The condenser of a small chiller is a stack of parallel copper tubes through which refrigerant passes in turn. At one end, neighbouring tubes must be joined in pairs.

- Tube ends: 8 mm outside, 6.5 mm bore, flush with each other, axes parallel and 25 mm apart for every pair.
- The cabinet's side is 22.8 mm beyond the tube ends. Keep at least 5 mm clear of it, since it is a removable panel.
- R404A at up to 32 bar, about 50 °C, with hotter gas at the inlet. The joints must stay tight for the life of the unit.
- Eleven in each chiller, 11,000 a year.

Eleven thousand a year call for one plain piece with no machining: a U of soft copper tube, 6.35 × 0.75 mm, bent on a tube bender and brazed in.

The tube is the standard size that slips into a 6.5 mm bore. The 0.15 mm difference in diameter draws in the brazing alloy, so neither end needs to be widened.

Half the tube spacing sets the bend: 12.5 mm on the centre line, about twice the tube's diameter, which soft copper takes without kinking. Each leg has 12 mm of straight, of which 11 mm go into the socket and 1 mm stays outside, so the curve never fouls the mouth. The bend then stands 16.7 mm out of the tube ends, 6 mm clear of the panel.

At 32 bar the hoop stress is 3.2 × 5.6/(2 × 0.75) = 12 MPa, low even for annealed copper.

The model, in OpenSCAD:

```openscad
// Return bend.

$fn = 96;

LINE = [6.35, 0.75];  // outer diameter, wall
LAP = 11;
TUBE_PITCH = 25;
LINE_R = TUBE_PITCH / 2;
RETURN_LEG = LAP + 1;
eps = 0.01;

// Solid U-shaped rod: a half-turn bend and two straight legs along +x.
module u_rod(leg, d) {
    rotate([0, 0, 90])
        rotate_extrude(angle = 180)
            translate([LINE_R, 0])
                circle(d = d);
    for (y = [-LINE_R, LINE_R])
        translate([-eps, y, 0])
            rotate([0, 90, 0])
                cylinder(d = d, h = leg + eps);
}

module u_tube(leg, d, wall) {
    difference() {
        u_rod(leg, d);
        u_rod(leg + eps, d - 2 * wall);
    }
}

u_tube(RETURN_LEG, LINE[0], LINE[1]);
```
